Each end of a parts washer cart needs two legs and a push handle. Design that end frame. Datum: midway between the legs at their lower ends, x outward from the cart, z up.

- Legs at y = ±187. Each lower end takes a castor socket 19.05 mm square and 20 mm high.
- A tray, a shelf and a tub mount are drawn against the legs' inner faces, at x = -11.1, by M6 bolts at z = 39, 300 and 517. Each bolt has a sleeve 9.5 mm across and 20.6 mm long.
- The tub's rim reaches x = 4 at z = 718 to 727. The closed lid reaches x = 15, up to z = 745.
- Leave at least 60 mm for hands between lid and handle, and stay within x = 170.
- On uneven ground one castor may carry 70 kg, with its wheel 27 mm off the leg's axis.
- Indoor workshop, splashes of alkaline cleaner.
- 8,000 a year.

One tube makes both legs and the handle, so the frame has no welded joint between them. It is S235 square tube, 22.2 mm with a 1.4 mm wall, mandrel bent and then drilled in a jig. Square tube gives the tray, shelf and mount flat faces to bolt against, and its 19.4 mm inside takes the castor socket. The 45 mm bend radius is two tube widths.

Upright legs would run into the tub's rim. From 575 mm up they therefore lean out 30°, which puts the handle's middle 98 mm outward. That leaves 69 mm between lid and handle.

At each bolt the inner wall has a 6.6 mm hole and the outer wall one of 9.8 mm. The sleeve enters from outside and stands on the inner wall, so that tightening doesn't crush the tube.

The lowest bolt holes are the weak section. There 687 N x 27 mm over about 470 mm³ bends the leg at 40 MPa, well within S235.

The model, in build123d:

```python
"""Handle frame."""

from math import cos, radians, sin
from build123d import *

GA18 = 1.21
GA16 = 1.52
M6_HOLE = 6.6
TUBE, TUBE_WALL, TUBE_CORNER, TUBE_BEND = 22.225, 1.4, 2.5, 45
LEG_Y = 187
LEG_Z = 120
LEG_LENGTH = 575
HANDLE_LEAN, HANDLE_LENGTH = 30, 196
LEG_SLEEVE_HOLE = 9.8
TRAY_Z = 124
TRAY_H = 68
SHELF_BOLT_Z = 420
SPACER = 6
TANK_Z = 648
MOUNT_BOLT = 11
SIDES = (-1, 1)
TRAY_BOLT_Z = TRAY_Z + TRAY_H / 2 + 1
BOLT_ROWS = [(TRAY_BOLT_Z, GA18), (TANK_Z - MOUNT_BOLT, GA16), (SHELF_BOLT_Z, SPACER + GA18)]  # height, grip inside the leg

out, up = HANDLE_LENGTH * sin(radians(HANDLE_LEAN)), HANDLE_LENGTH * cos(radians(HANDLE_LEAN))
half = [(0, -LEG_Y, 0), (0, -LEG_Y, LEG_LENGTH), (out, -LEG_Y, LEG_LENGTH + up)]
with BuildPart() as frame:
    with BuildLine() as path:
        FilletPolyline(*half, *[(x, -y, z) for x, y, z in reversed(half)], radius=TUBE_BEND)
    with BuildSketch(Plane(origin=half[0])):
        RectangleRounded(TUBE, TUBE, TUBE_CORNER)
        offset(amount=-TUBE_WALL, mode=Mode.SUBTRACT)
    sweep(path=path.wire())
    for d, reach in ((M6_HOLE, -TUBE), (LEG_SLEEVE_HOLE, TUBE)):
        with BuildSketch(Plane.YZ):
            with Locations([(s * LEG_Y, z - LEG_Z) for s in SIDES for z, _ in BOLT_ROWS]):
                Circle(d / 2)
        extrude(amount=reach, mode=Mode.SUBTRACT)

result = frame.part
```
